A mower's drive axle is bolted together first and then clamped between two plates of the welded frame. Welding moves these plates, so a gap of about 1 mm is left on each side, and it varies from frame to frame. Fill it, so that the bolts don't bend the frame.

Sizes from the axle's centre line:
- axle flange: 92 mm across, flat
- a locating spigot of 41.96 mm passes through the joint
- four M8 screws on a 74 mm circle, at 45 degrees to the level, pull the joint together with about 17 kN each

The filler must suit each frame's gap with no machining, and must not disturb the spigot's fit. It sits in the open, in wet grass. Allow 600 a year, usually one for each side.

The gap is known only at assembly, so I make a flat ring that can be stacked or left out. It is 1 mm thick, which fills the usual gap with one piece. Alone it doesn't suit every frame: in steps of 1 mm, almost 1 mm can stay open, and the screws would bend the frame by that much. So the same ring is also cut from 0.5 mm and 0.2 mm sheet; one of 0.5 mm and two of 0.2 mm, added as needed, leave less than 0.2 mm open. The program draws the 1 mm ring, and the thinner ones differ from it only in SHIM_T.

The outside is 92 mm, the same as the flange, so the clamped faces are supported out to the edge. The hole is 43 mm, about 0.5 mm clear of the spigot all round: the spigot alone does the locating. Four 9 mm holes on the 74 mm circle let the screws through.

Cold-rolled DC01 sheet is flat and even in thickness, which is all the part needs, since it is only squeezed. It is laser-cut and then tumbled, because a burr would hold the faces apart. The 0.2 mm rings could bend in the tumbler, so they are brushed lying flat instead, and hung on a rack for plating. Zinc plating keeps rust out of the joint and adds only hundredths of a millimetre.

CAD program (FreeCAD, mm):

```python
"""Axle shim. As many as fill the gap between the axle and the welded cheeks, as a rule one a side"""

import math
import FreeCAD as App
import Part
from FreeCAD import Vector

CLEAR = {3: 3.4, 4: 4.5, 5: 5.5, 6: 6.6, 8: 9, 10: 11, 12: 13, 16: 17}  # clearance holes
FLANGE_D = 92
FLANGE_BOLTS = 74
PILOT_SEAT_D = 42
SHIM_T = 1  # the same ring is also cut from 0.5 and 0.2 sheet, to fill what is left of the gap


def disc(d, at=(0, 0)):
    return Part.makeCylinder(d / 2, SHIM_T, Vector(*at, 0))


def annulus(d, bore):
    return disc(d).cut(disc(bore))


shim = annulus(FLANGE_D, PILOT_SEAT_D + 1)
for i in range(4):
    a = math.radians(45 + 90 * i)
    shim = shim.cut(disc(CLEAR[8], (FLANGE_BOLTS / 2 * math.cos(a), FLANGE_BOLTS / 2 * math.sin(a))))

result = shim
Part.show(result)
```
